Above the dark visor of a robot's ball-shaped head, a coloured brow closes the remaining opening in the crown and gives the face its expression. Measured from the head's centre, with z up, the ball has a radius of 43 mm and a 2 mm wall; seen from the front, the opening's upper edge is an arc of 31 mm radius that peaks at z = 21.9 and comes down to the corners at x = ±24.5, z = 10, and its lower edge is the visor's top, which rises from about z = 9.5 there to about 16.5 in the middle. In the middle, that upper edge cuts the foot of a small peak on the crown, which stands about 0.6 mm above the ball there. The visor is fixed to the lower half of the head, and the crown must lift off upward with the brow in it. Children will pick at it, there is no ledge behind it, and 1,000 pieces a year are needed.

The opening leaves a crescent about 49 mm wide and only 5 mm high, too slim for screws or snaps. It is therefore bonded to the crown by its upper edge and its ends, with 0.1 mm left for the adhesive. Its lower edge stays dry, with a gap of 0.1 mm that the visor leaves: glue there would lock the crown to the visor. ABS in its own colour needs no paint that could be picked off, and matches a crown of the same plastic when glued.

With no ledge to rest on, the edge itself has to give the bond its area, so the brow has the full depth of the wall. It follows the ball at a 41 mm radius inside and 43.3 mm outside. The extra 0.3 mm makes it stand slightly proud, so a small error in seating reads as relief and not as a sunken piece. Only under the crown's peak, over some 6 mm in the middle, does the crown stand higher than the brow, by up to 0.3 mm.

It is moulded with the parting line in the middle of its wall and the gate on its upper edge, where it is cut flush and lies in the bond gap to the crown.

The part in CadQuery (millimetres):

```python
"""Brow."""

import math
import cadquery as cq

WALL = 2.0  # large shells
BOND = 0.1  # room for the adhesive round a bonded piece
HEAD_R = 43
VISOR_BOTTOM, VISOR_BACK = -22.8, -10
VISOR_TOP = ((45, 0.5, 0), (36, 3.8, 30), (26, 9, 30), (14, 14.6, 30), (0, 17.6, 30))  # x, z, corner; mirrored
BROW_OUTLINE = ((24.5, 4, 0), (24.5, 10, 0), (0, 37, 31))
FRONT = "XZ"  # a sketch in x and z, drawn out toward -y


def tan(degrees):
    return math.tan(math.radians(degrees))


def mirrored(half):
    """A whole outline from its +x half, counter-clockwise."""
    return (*half, *((-x, *rest) for x, *rest in reversed(half) if x))


def rounded(corners, offset, inset=0.0):
    """The outline through corners (x, z, radius), moved in by inset; the first corner is sharp."""
    spots = [cq.Vector(u, v) for u, v, _ in corners]
    outline = cq.Workplane(FRONT).workplane(offset=offset)
    for k, (_, _, r) in enumerate(corners):
        back = (spots[k - 1] - spots[k]).normalized()
        on = (spots[(k + 1) % len(spots)] - spots[k]).normalized()
        half, middle = back.getAngle(on) / 2, (back + on).normalized()
        convex = math.copysign(1, on.cross(back).z)
        tip = spots[k] + middle * (convex * inset / math.sin(half))
        r = r - convex * inset if r else 0
        a = tip + back * (r / math.tan(half))
        m = tip + middle * (r / math.sin(half) - r)
        b = tip + on * (r / math.tan(half))
        outline = outline.lineTo(a.x, a.y) if k else outline.moveTo(a.x, a.y)
        if r:
            outline = outline.threePointArc((m.x, m.y), (b.x, b.y))
    return outline.close()


def visor_zone():
    corners = mirrored(((VISOR_TOP[0][0], VISOR_BOTTOM, 0), *VISOR_TOP))
    start, end = -VISOR_BACK, 50
    wires = [rounded(corners, h, (h - start) * tan(0.8)).val() for h in (start, end)]
    return cq.Workplane(obj=cq.Solid.makeLoft(wires, True))


def brow_zone(inset=0.0):
    return rounded(mirrored(BROW_OUTLINE), 15, inset).extrude(50 - 15)


brow = (
    cq.Workplane("XY")
    .sphere(HEAD_R + 0.3)
    .intersect(brow_zone(BOND))
    .cut(cq.Workplane("XY").sphere(HEAD_R - WALL))
    .cut(visor_zone())
)

result = brow
```
